- Joins the two blade grips of a helicopter's main rotor through the hub, and holds both blades against their pull.
- Datum: the mast's axis, at the part's middle. Both sides are alike.
- Plastic dampers with an 8 mm bore support it in the hub, from 7.6 to 12.5 mm out.
- On each side, bearings of 8 mm bore: radial from 17 to 22, thrust from 40 to 45, a 1 mm shim, radial from 46 to 51.
- The outermost inner ring must be held against moving outward. There is free room beyond it to 70 mm, 16 mm across.
- Pull: 3.85 kN each way at 1,550 rpm. Rotor torque adds 6.5 N·m of bending at the hub.
- The grips turn on it by a few degrees, all the time.
- 30 a year.

Two opposite pulls of 3.85 kN should meet in one piece of steel and leave the hub out of it. So this is a single straight bar, 102 mm long, ending flush with the outer bearings.

At 7.99 mm it slides into 8 mm bearings. Its 50 mm² section sees 77 MPa from the pull and 130 MPa from bending, 207 MPa together. Lift adds flapping loads that have to be tested.

Each end has an M5 thread, 12.5 mm deep, for a screw and washer that hold the bearings on. Round the thread about 30 mm² remains, or 126 MPa from the pull.

I choose 42CrMo4, hardened and ground, because the dampers and bearing rings work on its surface. Its outside has no shoulders or grooves to start a crack, and it can be ground in one pass. The roots of the threads can still start one, where the section is thinnest, so the test of the flapping loads has to cover the ends too.

The part in CadQuery (millimetres):

```python
"""Spindle."""

import cadquery as cq

SPINDLE_HALF = 51
PITCHES = {2: 0.4, 2.5: 0.45, 3: 0.5, 4: 0.7, 5: 0.8, 6: 1}  # ISO metric coarse


def tap(d, depth):
    """Blind threads: the core hole runs three pitches further and ends in the drill's point."""
    core, floor = d - PITCHES[d], depth + 3 * PITCHES[d]
    return (
        cq.Workplane("XZ", origin=(0, 0, SPINDLE_HALF))
        .polyline([
            (0, 0),
            (d / 2, 0),
            (d / 2, -depth),
            (core / 2, -depth),
            (core / 2, -floor),
            (0, -floor - 0.3 * core),
        ])
        .close()
        .revolve(360, (0, 0), (0, 1))
    )


thread = tap(5, 12.5)

result = (
    cq.Workplane("XY")
    .cylinder(2 * SPINDLE_HALF, 7.99 / 2)
    .faces("<Z or >Z")
    .edges()
    .chamfer(0.3)
    .cut(thread)
    .cut(thread.mirror("XY"))
)
```
